In a dial gauge, play between gear teeth would let the pointer wander. A light spring on the pointer's shaft must keep the teeth on one flank and turn the pointer back toward zero.

- **Inner end:** on a 4.4 mm shaft of nickel silver.
- **Outer end:** on a fixed brass post, 5 mm thick, whose centre is 10.5 mm from the shaft's axis.
- **Motion:** seen from the dial, the shaft turns 270° anticlockwise from zero to full scale.
- **Torque:** toward zero throughout, at least 0.1 N·mm at zero and at most 0.2 N·mm at full scale. More would cost accuracy.
- **Room:** 5 mm along the shaft, between a plate and the pinion's teeth. Nothing may rub.
- **Environment:** -60 to +60 °C, with small magnets nearby; ten years.
- **Production:** 10,000 a year.

The torque may at most double over 270°, so the spring has to be soft and well preloaded. A flat spiral does that in little depth.

The strip is phosphor bronze, 2 mm wide and 0.05 mm thick, in five turns from 2.2 to 8 mm radius. Its length is 10 x π x 5.1 = 160 mm. With 110,000 MPa, the stiffness is 110,000 x 2 x 0.05³ / 12 / 160 = 0.0143 N·mm per radian.

Free, the spiral is wound 450° tighter than it is fitted. That gives 7.85 x 0.0143 = 0.11 N·mm at zero and, 270° further, 0.18 N·mm. The stress is then 6 x 0.18 / (2 x 0.05²) = 216 MPa, which hard strip bears.

It runs anticlockwise outward, so it opens as the reading rises. As fitted, neighbouring coils are 1.1 mm apart. The 2 mm width leaves room on both sides within the 5 mm.

Bronze is not drawn to the magnets, and both ends can be soldered. The strip is coiled and then heat set.

CAD program (OpenSCAD, mm):

```openscad
// Hairspring: half turns of growing radius, anticlockwise outward.

$fn = 360;

SPIRAL_T = 0.05;
SPIRAL_IN = 2.2;
SPIRAL_OUT = 8;

// Hairspring
w = 2;
halves = 10;
coil = 7.4;

// Where the strip's middle crosses the x axis: evenly out to the last coil, then in half a turn to the anchor.
function spiral_crossings() =
    let (first = SPIRAL_IN + SPIRAL_T / 2,
         step = (coil - first) / (halves - 1))
    [for (n = [0 : halves - 1]) (n % 2 == 0 ? 1 : -1) * (first + n * step),
     SPIRAL_OUT - SPIRAL_T / 2];

// One edge of the strip, offset by side from its middle, from the inner end to the outer.
function spiral_edge(xs, side) =
    let (steps = $fn / 2)
    [for (n = [0 : halves - 1])
        let (a = xs[n], b = xs[n + 1],
             r = abs(a - b) / 2 + side,
             start = a > b ? 0 : 180)
        for (i = [0 : steps - 1])
            let (t = start + 180 * i / steps)
            [(a + b) / 2 + r * cos(t), r * sin(t)],
     [xs[halves] + (xs[halves] > 0 ? side : -side), 0]];

function reversed(points) = [for (i = [len(points) - 1 : -1 : 0]) points[i]];

module spiral() {
    xs = spiral_crossings();
    linear_extrude(height = w, center = true)
        polygon(concat(spiral_edge(xs, SPIRAL_T / 2),
                       reversed(spiral_edge(xs, -SPIRAL_T / 2))));
}

spiral();
```
